Two hinges carry the door of a dry cabinet, about 1.1 kg, and each needs a leaf for the door's side that turns on an upright 6 mm pin through 195°. Measured from the pin's axis, the door's flat side lies 5.1 mm away, and along it two M3 screws sit 9.1 mm forward, 16 mm apart in height, on a seat 36 mm high that ends 13.6 mm forward; the cabinet's leaf holds the pin with two knuckles 10.2 mm across, which leave 16 mm of height free between them. At the end of the swing the screws' heads meet about 11 mm from the axis, so a 20 N push on the handle, 300 mm out, puts 20 × 300 / 11 / 2 = 273 N on each pin; the hinges are wiped with water, and 2,000 leaves are needed a year.

The leaf is laser-cut from 2 mm stainless steel 304 and its tongue is curled into the knuckle, so plate and bearing are one piece. Tumbling takes off the burrs, and passivating helps it bear water.

The knuckle has a bore of 6.2 mm for the 6 mm pin and is curled through 300°. It is 15.4 mm high, which leaves 0.3 mm at each end between the other leaf's knuckles.

Beside the tongue, the plate starts 4.5 mm from the axis. Its nearest corner is then √(3.1² + 4.5²) = 5.5 mm away and passes the other knuckles, whose radius is 5.1 mm.

The line of the screw holes is the weak section when the door is pushed against its stop: 273 × 9.1 / ((32 − 2 × 3.4) × 2² / 6) = 148 N/mm², below the steel's yield of about 205.

The plate is 32 mm high and ends with the door's flat seat, 13.6 mm from the axis. Its free corners are rounded to 2 mm.

The part in CadQuery (millimetres):

```python
"""Door leaf."""

import cadquery as cq

M3_CLEAR = 3.4
DOOR_T = 14
DOOR_GAP = 3.2
SCREW_PITCH = 16
DOOR_SCREW_Y = 6.5
LEAF_T, LEAF_H, KNUCKLE_R, KNUCKLE_H, CURL = 2, 32, 3.1, 16, 300
HINGE_Y = DOOR_T + DOOR_GAP / 2
screw_at = HINGE_Y - DOOR_SCREW_Y
knuckles = [(0, KNUCKLE_H - 0.6)]

notch, outer = 4.5, KNUCKLE_R + LEAF_T
leaf = (
    cq.Workplane("YZ", origin=(KNUCKLE_R, 0, 0))
    .moveTo(-notch - screw_at / 2, 0)
    .rect(screw_at, LEAF_H)
    .pushPoints([(-screw_at, -SCREW_PITCH / 2), (-screw_at, SCREW_PITCH / 2)])
    .circle(M3_CLEAR / 2)
    .extrude(LEAF_T)
    .edges("|X")
    .edges("<Y")
    .fillet(2)
)
for z, height in knuckles:
    tongue = (
        cq.Workplane("YZ", origin=(KNUCKLE_R, 0, 0))
        .moveTo(-notch / 2, z)
        .rect(notch, height)
        .extrude(LEAF_T)
    )
    curl = (
        cq.Workplane("XZ")
        .moveTo(outer - LEAF_T / 2, z)
        .rect(LEAF_T, height)
        .revolve(CURL, (0, 0, 0), (0, 1, 0))
    )
    leaf = leaf.union(tongue).union(curl)

result = leaf
```
